A carriage rolls along a 50 mm square bar and tilts the head of a glass lifter. Design its far side plate. x runs along the bar from the drive nut, z up from the bar's centreline.

Four M12 bolts at x ±57, z ±38.4 carry the rollers and set their play on the bar. A fifth at x 57, z 210 holds the push rod. The bolts clamp both side plates on 62.8 mm sleeves. The nut's holder has a 19.9 mm spigot that enters the inner face by 3.5 mm at x 0, z 66. Two plastic guide pads screw to the inner face at x ±57, each with two M5 screws at z ±14. Stop blocks on the bar, 30 mm high, meet the plate's ends at x ±72.

Shared by both plates: rod 5.2 kN, nut 5 kN, one roller 8.3 kN. We build 100 carriages a year for outdoor use.

All the interfaces lie in one plane, so this is a flat 6 mm plate, laser-cut from S355.

The bolt holes are 12.2 mm, closer than usual, because their position sets the rollers' play. A roller puts 4.15 kN on the plate: over 12 x 6 mm, that is 58 MPa.

The outline has 15 mm radii round the bolts, which puts both ends at x ±72 for the stops. The front edge runs straight up to the rod bolt; the rear edge sweeps in, since bending falls towards the top. Some 60 mm below that bolt, the plate is 57 mm wide and sees 2.6 kN x 60 mm / 3,280 mm³ = 48 MPa.

The spigot's seat is 20 mm across and milled 4 mm deep, which leaves 0.5 mm at its end and 2 mm of plate behind. Four M5 threads go right through. The plate is then powder coated, with seat, threads and bolt holes masked: a coat 0.1 mm thick would close the bolt holes to 12.0 mm and jam the bolts.

The part in OpenSCAD (millimetres):

```openscad
// Far carriage plate, drawn flat: height runs along y, with the bar's centreline at y = 298, and the inner face is at z = 6.

$fn = 96;
eps = 0.01;

GUIDE_SIZE = 50;
GUIDE_Z = 298;
SCREW_Z = 364;
CARRIAGE_T = 6;
CARRIAGE_PLAY = 0.4;
ROLLER_X = 57;
ROLLER_R = 13;
LOBE_R = 15;
HORN = [ROLLER_X, 508];
AXLE_HOLE_D = 12.2; // close on the bolts, since these set the play of the rollers on the guide bar
ROLLER_AXLES = [
    for (t = [-1, 1], s = [-1, 1])
        [s * ROLLER_X, GUIDE_Z + t * (GUIDE_SIZE / 2 + ROLLER_R + CARRIAGE_PLAY)]
];
CARRIAGE_PLATE = [
    [each ROLLER_AXLES[0], LOBE_R],
    [0, 228, -42],
    [each ROLLER_AXLES[1], LOBE_R],
    [each HORN, LOBE_R],
    [-169, 527, -200],
    [each ROLLER_AXLES[2], LOBE_R]
];
SIDE_PAD_PITCH = 28;
PAD_SCREWS = [
    for (s = [-1, 1], t = [-1, 1])
        [s * ROLLER_X, GUIDE_Z + t * SIDE_PAD_PITCH / 2]
];
PAD_SCREW_D = 5;
TRUNNION_D = 20;
TRUNNION_SEAT = 4;

function polar(r, degrees, centre = [0, 0]) =
    [centre[0] + r * cos(degrees), centre[1] + r * sin(degrees)];

function turn(degrees) = (degrees % 360 + 360) % 360;

// Direction of the normal to the tangent that runs from circle a to circle b.
function tangent_normal(a, b) =
    atan2(b[1] - a[1], b[0] - a[0])
    - acos((a[2] - b[2]) / norm([b[0] - a[0], b[1] - a[1]]));

// Points along the arc of circle c between two normals, about one per degree.
function arc(c, start, end) =
    let (
        sweep = c[2] > 0 ? turn(end - start) : -turn(start - end),
        steps = max(1, ceil(abs(sweep)))
    )
    [for (i = [0 : steps]) polar(c[2], start + sweep * i / steps, [c[0], c[1]])];

// An outline drawn anticlockwise and tight round [x, y, r] circles; a negative r is a hollow.
module wrapped(circles) {
    n = len(circles);
    normals = [for (i = [0 : n - 1]) tangent_normal(circles[i], circles[(i + 1) % n])];
    polygon([
        for (i = [0 : n - 1])
            each arc(circles[i], normals[(i + n - 1) % n], normals[i])
    ]);
}

// Round holes through a plate that lies on the XY plane.
module pierce(places, d) {
    for (p = places)
        translate([p[0], p[1], -eps])
            cylinder(d = d, h = CARRIAGE_T + 2 * eps);
}

difference() {
    linear_extrude(CARRIAGE_T)
        wrapped(CARRIAGE_PLATE);
    pierce([each ROLLER_AXLES, HORN], AXLE_HOLE_D);
    pierce(PAD_SCREWS, PAD_SCREW_D);
    translate([0, SCREW_Z, CARRIAGE_T - TRUNNION_SEAT])
        cylinder(d = TRUNNION_D, h = TRUNNION_SEAT + eps);
}
```
